- Holds two 3 mm deck plates of a drone's body 70 mm apart, face to face.
- An M3 screw comes through the plates at each end and reaches up to 7 mm into the part.
- Axial load up to about 85 N in a hard landing, in either direction.
- A propeller tip sweeps past at 7.9 mm from the part's axis; keep at least 4 mm of air.
- Some of them also have power leads tied to their sides.
- Outdoors, dry and dusty.
- Sixteen per drone, 640 a year.

The propeller limits the radius to 3.9 mm, and the M3 thread needs metal round it. A 6 mm bar meets both: 1.5 mm of wall outside the thread and 4.9 mm of air to the blade tip. I choose aluminium 6061-T6 because it takes a thread directly and weighs little. The ring round the thread is 21 mm², so 85 N makes only 4 MPa.

The bar is sawn, then turned at both ends to 70 mm, because the end faces set the distance and squareness of the decks. Each end is threaded 10 mm deep in a hole drilled to 13 mm, so a screw that enters 7 mm never runs out of thread. Both ends are alike and the fitter can't put one in upside down. A 0.3 mm chamfer takes off the sharp rim. The round side lets a cable tie lie snugly, and black anodising protects the surface.

The model, in CadQuery:

```python
"""Standoff."""

import math
import cadquery as cq

BODY_IN = 35  # from the middle between the two plates to the inner face of either
M3_TAP = 3
M3_DRILL = 2.5
POST_D, POST_LEAD = 6, 0.3
POST_THREAD, POST_DRILLED = 10, 13

length = 2 * BODY_IN

r, lead = POST_D / 2, POST_LEAD
point = POST_DRILLED + M3_DRILL / 2 / math.tan(math.radians(59))
end = [
    (0, point),
    (M3_DRILL / 2, POST_DRILLED),
    (M3_DRILL / 2, POST_THREAD),
    (M3_TAP / 2, POST_THREAD),
    (M3_TAP / 2, 0),
    (r - lead, 0),
    (r, lead),
]
post = (
    cq.Workplane("XZ")
    .polyline(end + [(x, length - z) for x, z in reversed(end)])
    .close()
    .revolve(360, (0, 0, 0), (0, 1, 0))
)

result = post
```
